This is the lower right-hand member of a 6 m welded machine bed. We need 60 a year.

Measure along the bed from its front face, and down from the member's top, which is 200 mm above the floor.

- Corner legs 60.3 mm deep stand at both ends of the 6,055 mm bed. The member fits between them.
- Uprights, 60.3 mm across and 120.7 mm along the bed, stand on it every 865 mm.
- Cross ties 60 mm square meet its inner side at 120 mm and at every upright.
- Support legs 47.6 mm wide stand under it at 1,730, 3,460 and 5,190 mm.
- Seven cable-trough brackets sit on its outer side, at each upright and at 5,900 mm. Each has two M6 screws, 22 and 68 mm down, and carries about 40 N. They are fitted after painting, with no access from inside.

The worst load is 1,300 N through an upright midway between two support legs.

A closed section suits a long member with others welded to three of its sides, so I saw it from S235 tube, 60.3 wide, 82.6 high and 3 mm thick. The width matches the uprights. The length is 6,055 - 2 x 60.3 = 5,934 mm.

Taken alone over the 1,730 mm between supports, 1,300 N gives 562 N m. With a section modulus of about 18,400 mm³ that is 31 MPa, which is low for S235.

An M6 thread would get only three turns in the 3 mm wall, and a nut can't be reached inside. The outer side therefore has fourteen 9.1 mm holes, lightly countersunk, for M6 rivet nuts. They are drilled from a template after welding, so the bed's shrinkage doesn't shift the brackets.

A 4.2 mm hole in the underside vents the tube while its ends are welded shut.

CAD program (CadQuery, mm):

```python
"""Right sill. y runs from the bed's front face; z = 0 is at the tube's mid-height, 41.3 below its top; +X is the outer side."""

import cadquery as cq

TUBE_H = 60.325
TUBE_LOW = 82.55
WALL = 3
TUBE_R = 6
VENT = 4.2
RIVET_NUTS = {4: (6.1, 7.5, 4, 10), 6: (9.1, 10.5, 5, 13)}  # hole, countersunk head, thread from, to
BAY = 865
BAYS = 7
LENGTH = BAYS * BAY
BAY_YS = [k * BAY for k in range(1, BAYS)]
TROUGH_END = 5930
BRACKET_YS = [*BAY_YS, TROUGH_END - 30]
BRACKET_DROPS = (22, 68)


def bar(wide, high, radius):
    return (
        cq.Workplane("XY", origin=(0, TUBE_H, 0))
        .box(wide, LENGTH - 2 * TUBE_H, high, centered=(True, False, True))
        .edges("|Y")
        .fillet(radius)
    )


tube = bar(TUBE_H, TUBE_LOW, TUBE_R).cut(bar(TUBE_H - 2 * WALL, TUBE_LOW - 2 * WALL, TUBE_R - WALL))

vent = cq.Workplane("XY", origin=(0, BAY / 2, -TUBE_LOW / 2)).circle(VENT / 2).extrude(WALL)

hole, head, _, _ = RIVET_NUTS[6]
sill = (
    tube.cut(vent)
    .copyWorkplane(cq.Workplane("YZ", origin=(TUBE_H / 2, 0, 0)))
    .pushPoints([(y, TUBE_LOW / 2 - drop) for y in BRACKET_YS for drop in BRACKET_DROPS])
    .cskHole(hole, head, 90, depth=WALL)
)

result = sill
```
